Drinks get spilled on a delivery robot's trays. Behind each tray is a flat column cover, and the tray's steel bracket comes out through a slit in it. This part must keep liquid out of both the gap and the slit. Heights are from the bracket's top, x from the middle, mm.
- Bracket: an inverted channel of 3 sheet, 136.4 wide outside and 56 deep.
- Slit in the cover: follows the channel, from x 64 to 69 at the sides, and from 57 below to 1 above.
- Tray: its flat edge covers heights 6 to 19, at least 228 wide. It leans by 2 degrees, and stands 2.5 from the cover at the bottom and 2.95 at the top.
- The tray is pushed on toward the cover, after this part.
- It must stay put when the tray is off. Disinfectant, daily.
- Two a robot, 4,000 a year.

Two leaks lie in one plane, so one flat piece can shut both. Closed-cell foam doesn't soak up liquid, and with an adhesive back it stays on the cover without the tray.

The foam is 4 mm thick. The tray squeezes it to 2.5 at the bottom of its edge and to 2.95 at the top. That is by 1.5 and 1.05, which takes up unevenness in both mouldings. A bar 13 mm high and 228 mm wide lies behind the tray's edge. From it, two legs run down round the bracket's cheeks to 64 mm below its top. They overlap the cover's slit by about 7 mm all round, which is the area that sticks.

The bracket passes through a slit of the same channel shape, but only 2 mm wide for the 3 mm sheet, so the foam grips it by 0.5 mm a side. Below the cheeks the foam is closed, which keeps it in one piece.

Outline and slit are cut in one stroke of a steel-rule die.

The part in build123d (millimetres):

```python
"""Tray seal. Closed-cell foam on the cover: it shuts the gap to the tray, and the slit round the bracket"""

from build123d import *

TRAY_RIM = 13
TRAY_UPSTAND_HALF = 114
TRAY_RIBS = 16
TRAY_PLATE_T = 3
TRAY_SEAL_T = 4
TRAY_SEAL_LAND = 8
BRACKET_T = 3
BRACKET_DEPTH = 56
BRACKET_PLAY = 0.2
BRACKET_DROP = TRAY_RIBS + TRAY_PLATE_T
UPRIGHT_X = 55
UPRIGHT_SIDE = UPRIGHT_X + 10


def outline(corners, plane=Plane.XY):
    """A closed sketch through the corners, each rounded by its radius."""
    with BuildSketch(plane) as sketch:
        Polygon(*[c[:2] for c in corners], align=None)
        for c in corners:
            if len(c) > 2 and c[2] > 0:
                fillet(sketch.vertices().sort_by_distance((c[0], c[1], 0))[0], c[2])
    return sketch.sketch


def both_sides(half):
    return list(half) + [(-c[0], *c[1:]) for c in half[::-1]]


def round_bracket(grow, corner):
    """Half the outline of a tray bracket's section, grown all round, without its top."""
    inner, low = UPRIGHT_SIDE + BRACKET_PLAY - grow, -BRACKET_DEPTH - grow
    return [(inner, -BRACKET_T - grow, BRACKET_T), (inner, low, corner), (inner + BRACKET_T + 2 * grow, low, corner)]


def tray_seal_rules():
    """The seal's outline and its slit, which grips the bracket by 0.5 a side; y = 0 is the bracket's top."""
    edge, slit, bar = round_bracket(TRAY_SEAL_LAND, 4), round_bracket(-0.5, 0.9), BRACKET_DROP - TRAY_RIM
    edge += [(edge[-1][0], bar, 3), (TRAY_UPSTAND_HALF, bar, 2), (TRAY_UPSTAND_HALF, BRACKET_DROP, 2)]
    return both_sides(edge), both_sides(slit + [(slit[-1][0], -0.5, 2 * BRACKET_T - 0.5)])


edge, slit = tray_seal_rules()
with BuildPart() as p:
    extrude(outline(edge), amount=TRAY_SEAL_T)
    extrude(outline(slit), amount=TRAY_SEAL_T, mode=Mode.SUBTRACT)

result = p.part
```
